Inside a patrol robot's steel hull, a tray of power electronics rides on four rubber mounts. This part holds one mount out from the hull's wall.
- The wall is upright, flat, 4 mm mild steel.
- The mount's axis is upright and 25 mm from the wall's inner face.
- The mount is 20 mm across. It stands on a level seat and has an M6 stud, 6 mm long, pointing down.
- Nothing may rise above the seat.
- At two of the four mounts the hull's steel floor lies 6 mm below the seat. At the other two the space below is open.
- Tray and units weigh 5 kg. Allow 100 N down on one mount, for shocks and uneven sharing.
- The hull is closed and dry, and painted after it is built.
- 160 are needed a year.

The job is a small bracket with a flat seat and one thread. A folded angle would offer a thinner wall for the thread, so I use a flat tab of 6 mm S235, laser cut and welded to the hull by its square end. The full 6 mm takes the stud's whole length.

The tab is 24 mm wide, which leaves 2 mm round the 20 mm mount, and it ends 12 mm beyond the mount's axis. At the wall, 100 N × 25 mm on a section of 24 × 6² / 6 = 144 mm³ gives 17 MPa, so no rib is needed.

The two free corners are rounded to 8 mm. The M6 hole is drilled and tapped before welding, while a tool can still pass right through, and a jig holds the tab where the tray needs it.

The part in CadQuery (millimetres):

```python
"""Tray lug. The origin is on the mount's axis, at the tab's underside; z points up, the seat is at z = 6 and the wall's inner face at x = 25."""

import cadquery as cq

HULL_HIGH_X = 137
LUG_T = 6
TRAY_MOUNTS = [(s * 112, y) for s in (-1, 1) for y in (-318, 140)]

lug = (
    cq.Workplane("XY", origin=(-12, 0, 0))
    .box(HULL_HIGH_X + TRAY_MOUNTS[0][0] + 12, 24, LUG_T, centered=(False, True, False))
    .edges("|Z and <X")
    .fillet(8)
    .faces(">Z")
    .workplane(origin=(0, 0, 0))
    .hole(6)
)

result = lug
```
